In an axial piston motor, eight ball-ended rods sit in half-round sockets in a rotating steel disc. This plate keeps the balls from lifting out.

The disc face is the datum, and all ball centres lie in it. The balls are 28.96 mm: one at the centre and seven evenly spaced on a 98 mm circle. The disc is 136 mm across and has seven M6 threads on a 114 mm circle, midway between the outer balls.

The rods are put through the plate from the disc side, far end first. The seven pistons are 25.8 mm at that end and the centre rod is 24 mm. In use the pistons lean up to 28° from the disc's axis on 15 mm necks. The swung cylinder block stays 15 mm clear of the disc face at the disc's edge.

Oil pressure pushes the balls into their sockets. The plate carries only the pull when a 0.30 kg piston reverses: 0.30 x 0.0215 m x (262 rad/s)² = 440 N each. It runs in mineral oil. 3,000 a year.

The openings have to pass a 25.8 mm piston and still hold a 28.96 mm ball. Each is a spherical seat of 29.08 mm centred on the disc face, so the plate's thickness sets how far it closes over the ball. At 5.8 mm the opening is 26.7 mm: the piston passes with 0.4 mm a side, and the ball is held by 1.1 mm all round. At 7 mm thick the opening would shrink to 25.5 mm and the piston would not go through.

With only 440 N on each ball, a flat plate is enough. It is laser-cut from 42CrMo4, the seats are milled, and nitriding gives them a hard surface for the swivelling balls. Both faces are then ground, since thickness controls the openings.

The plate is 135 mm across, just inside the disc, which leaves about 4 mm outside each outer seat. Seven 6.6 mm holes for M6 screws lie between the outer seats, with 7 mm of steel between hole and seat at the disc face.

CAD program (FreeCAD, mm):

```python
"""Retainer plate."""

import math
import FreeCAD as App
import Part
from FreeCAD import Vector

PISTONS = 7
SOCKET_CIRCLE = 98
PLAY = 0.04
BALL = 29
RETAINER_D = 135
RETAINER_THICK = 5.8
RETAINER_CIRCLE = 114
RETAINER_HOLE = 6.6


def sin(a):
    return math.sin(math.radians(a))


def cos(a):
    return math.cos(math.radians(a))


def circle(d, n=PISTONS, start=90):
    return [Vector(d / 2 * cos(start + 360 * k / n), d / 2 * sin(start + 360 * k / n), 0) for k in range(n)]


RETAINER_SCREWS = circle(RETAINER_CIRCLE, start=270)

plate = Part.makeCylinder(RETAINER_D / 2, RETAINER_THICK)
for p in [Vector(0, 0, 0)] + circle(SOCKET_CIRCLE):
    plate = plate.cut(Part.makeSphere(BALL / 2 + PLAY, p))
for p in RETAINER_SCREWS:
    plate = plate.cut(Part.makeCylinder(RETAINER_HOLE / 2, RETAINER_THICK + 2, p - Vector(0, 0, 1)))

result = plate
Part.show(result)
```
